Distillate from a rotary evaporator drips into a 1 L vessel that hangs under the condenser on a KS 35/20 ball joint, and 2,000 of these vessels are needed a year. Measured down from the ball's centre, a clamp's lower jaw, 2 mm thick with a slot 29 mm wide, carries the vessel on its top face at 15.5 mm, and the machine's base lies at 245 mm. It holds up to 10 N of water, ethanol or acetone at 20 mbar, comes off without tools and is autoclaved at 121 °C.

A litre under vacuum, hung from its neck, calls for a sphere, which carries outside pressure with the least wall. At 131 mm across and 2 mm thick, the glass sees 0.1 × 65.5 / (2 × 2) = 1.6 MPa of compression. Inside, 4/3 × π × 6.35³ = 1,070 cm³ leaves a little over the litre. 

I have it blown in a mould from borosilicate 3.3, which takes the autoclave and which the solvents do not attack. The cup for the ball joint is left 0.1 mm tight and ground to size.

Below the cup the outside steps in from 32 to 26 mm, 15.5 mm under the ball's centre. The 26 mm neck enters the jaw's 29 mm slot and the step rests on the jaw, so the weight hangs on a flat shoulder and not on the ground joint. The neck stays straight for about 10 mm, which leaves room for the jaw.

The price of the round bottom is that the vessel needs a ring to stand on the bench.

CAD program (FreeCAD, mm):

```python
"""Receiver, upright as it hangs: z runs up from the bench, and the centre of the joint's ball lies at z = 274."""

import FreeCAD as App
import Part
from FreeCAD import Vector
from math import cos, radians, sin, tan

GLASS_T = 2


def on_ball(r, z, angle):
    """A point of a ball about (0, z), so many degrees above its equator."""
    return Vector(r * cos(radians(angle)), 0, z + r * sin(radians(angle)))


def rounded(before, corner, after, r):
    """The arc (start, middle, end) that rounds a corner."""
    a = (before - corner).normalize()
    b = (after - corner).normalize()
    half = a.getAngle(b) / 2
    return (corner + a * (r / tan(half)),
            corner + (a + b).normalize() * (r / sin(half) - r),
            corner + b * (r / tan(half)))


BALL_R, BALL_Z, RECEIVER_R, RECEIVER_Z = 17.5, 274, 65.5, 179  # KS 35/20
CUP = [on_ball(BALL_R, BALL_Z, angle) for angle in (-3, -30, -53)]

# Corners of the outside, from the rim down to the ball
rim = Vector(20.5, 0, CUP[0].z)
flare = Vector(19.5, 0, 266)
shoulder = Vector(16, 0, BALL_Z - 15.5)
neck_top = Vector(13, 0, BALL_Z - 15.5)
neck = Vector(13, 0, 248)
ball_top = on_ball(RECEIVER_R, RECEIVER_Z, 75)
bottom = Vector(0, 0, RECEIVER_Z - RECEIVER_R)

# Corners of the bore
bore_neck = Vector(11, 0, 248)
bore_top = on_ball(RECEIVER_R - GLASS_T, RECEIVER_Z, 75)
bore_bottom = Vector(0, 0, RECEIVER_Z - RECEIVER_R + GLASS_T)

rim_round = rounded(CUP[0], rim, flare, 0.8)
neck_round = rounded(shoulder, neck_top, neck, 1)

# Section of the glass: lines (a, b) and arcs (a, middle, b),
# down the outside and back up the bore
spans = [
    (CUP[0], rim_round[0]),
    rim_round,
    (rim_round[2], flare),
    (flare, shoulder),
    (shoulder, neck_round[0]),
    neck_round,
    (neck_round[2], neck),
    (neck, Vector(14.1, 0, 244.4), ball_top),
    (ball_top, Vector(RECEIVER_R, 0, RECEIVER_Z), bottom),
    (bottom, bore_bottom),
    (bore_bottom, Vector(RECEIVER_R - GLASS_T, 0, RECEIVER_Z), bore_top),
    (bore_top, Vector(12.5, 0, 243.2), bore_neck),
    (bore_neck, CUP[2]),
    (CUP[2], CUP[1], CUP[0]),
]
edges = [(Part.LineSegment(*s) if len(s) == 2 else Part.Arc(*s)).toShape() for s in spans]

glass = Part.Face(Part.Wire(edges)).revolve(Vector(0, 0, 0), Vector(0, 0, 1), 360)

result = glass
Part.show(result)
```
